A competition robot rams walls and other robots with the bar across its nose. This part is the face that does the hitting. Datum: middle of the bar's front face.
- The bar is 799 mm long and 38.1 mm high, with an 8.1 mm T-slot along its middle that takes M6 nuts.
- Two sunk frame screws sit in that slot, 235 mm either side of the middle.
- An air cylinder and its pins stand above the bar, 0.5 mm behind its front face. They must never be hit first by a flat wall.
- It pushes with 580 N, and opponents should slide off, not hook on.
- The rules leave 11.9 mm of length ahead of the bar, screw heads included.
- One is needed.

The wall must meet this part over the robot's full width, so it is as long as the bar, 799 mm, and 38 mm high. Polyethylene is slippery, takes dents without cracking and can be sawn from strip. At 10 mm thick it fits the 11.9 mm allowed and keeps the cylinder 10.5 mm behind the hitting face.

The bar backs it except over the 8 mm slot and the two sunk screws, so 580 N hardly bends it. Four M6 screws at 120 and 360 mm either side of the middle hold it. They stay well clear of the frame screws at 235 mm, and the outer pair leaves only 40 mm of free end to peel away. The holes are countersunk from the front so that no head stands proud to catch an opponent or use up length.

CAD program (OpenSCAD, mm):

```openscad
// Bumper. The face that pushes and rams; it stands ahead of the air cylinder and its pins.

$fn = 96;

CLEAR_M6 = 6.6;  // ISO 273 clearance hole
SINK = 2.28;  // countersinks for ISO 10642, in screw diameters
TRACK_W = 121;
TRACK_Y = 339;
RAIL = 38.1;
BAR_L = 2 * TRACK_Y + TRACK_W;
BUMPER_T = 10;
BUMPER_SCREWS_Y = [-360, -120, 120, 360];
BUMPER_H = round(RAIL);
eps = 0.01;

// Through hole with a 90 degree countersink, down from z = 0
module countersunk_hole(r, sink_r, depth) {
    rotate_extrude()
        polygon([
            [0, -depth - eps],
            [r, -depth - eps],
            [r, r - sink_r],
            [sink_r + eps, eps],
            [0, eps]
        ]);
}

module bumper() {
    difference() {
        translate([-BAR_L / 2, -BUMPER_H / 2, 0])
            cube([BAR_L, BUMPER_H, BUMPER_T]);
        for (y = BUMPER_SCREWS_Y)
            translate([y, 0, BUMPER_T])
                countersunk_hole(CLEAR_M6 / 2, SINK * 6 / 2, BUMPER_T);
    }
}

bumper();
```
